Four of these stand in line along each long edge of a mining board, each cooling one 13 W voltage regulator in the same stream of air.

Datum: middle of the underside's inner long edge; x along the air, y toward the board's edge, z up.

- Rests on two 6 mm wide M3 nuts, tops at z = 0, at x = ±29.5, y = 5.2.
- Held by M3 pan screws with 5.6 mm heads, driven from straight above with an 8 mm driver.
- A soft thermal pad, 48 x 15 mm, centred at x = 0, y = 12.4, presses on the underside.
- Air: 35 °C at the first of the four, 3 m/s between the fins.
- Underside of the last one: 85 °C at most.
- Room: 90 mm in x, y = 0 to 21, z up to 56.
- 12,000 a year.

The last sink gets air already warmed by three others, so slot area matters as much as fin area. Sixteen fins, 1 mm thick with 1.7 mm gaps, leave 476 mm² open. At 3 m/s, 4 × 13 W warm that air by about 31 K. With an estimated 10 K in the sink itself, the underside reaches about 76 °C, to be tested.

All fins run along the air, so one 6063 extrusion gives the whole section, sawn to 85 mm and anodised clear. The deepest gap is 15 mm, under nine times its width, which a die can hold.

The fins lie level on an upright 3 mm spine. It stands toward the outer side, at y = 15 to 18, so that both ends can be cut back 18 mm long and 12 mm deep for the driver without touching it. The 2.5 mm flange below stays whole and takes two 3.4 mm holes.

CAD program (FreeCAD, mm):

```python
"""Edge sink."""

import FreeCAD as App
import Part
from FreeCAD import Vector

SINK_L = 85
SINK_W = 20.5
FINS, FIN_T, FIN_PITCH, FLANGE_T = 16, 1, 2.7, 2.5
SPINE_Y, SPINE_T = 15, 3
NOTCH_L, NOTCH_W, NOTCH_R = 18, 12, 5
SINK_SCREW_DX, SINK_SCREW_Y, SINK_HOLE = 59, 5.2, 3.4
SINK_H = FLANGE_T + FINS * FIN_PITCH

flange = Part.makeBox(SINK_L, SINK_W, FLANGE_T, Vector(-SINK_L / 2, 0, 0))
spine = Part.makeBox(SINK_L, SPINE_T, SINK_H, Vector(-SINK_L / 2, SPINE_Y, 0))
fins = [
    Part.makeBox(
        SINK_L, SINK_W, FIN_T,
        Vector(-SINK_L / 2, 0, SINK_H - FIN_T - i * FIN_PITCH),
    )
    for i in range(FINS)
]
sink = flange.multiFuse([spine] + fins).removeSplitter()

# the fins are cut back for the driver
notches = []
for x in (-SINK_L / 2, SINK_L / 2):
    notch = Part.makeBox(
        2 * NOTCH_L, 2 * NOTCH_W, SINK_H,
        Vector(x - NOTCH_L, -NOTCH_W, FLANGE_T),
    )
    upright = [e for e in notch.Edges if e.BoundBox.ZLength > SINK_H / 2]
    notches.append(notch.makeFillet(NOTCH_R, upright))

screw_holes = [
    Part.makeCylinder(SINK_HOLE / 2, SINK_H, Vector(x, SINK_SCREW_Y, 0))
    for x in (-SINK_SCREW_DX / 2, SINK_SCREW_DX / 2)
]

result = sink
for tool in notches + screw_holes:
    result = result.cut(tool)
result = result.removeSplitter()
Part.show(result)
```
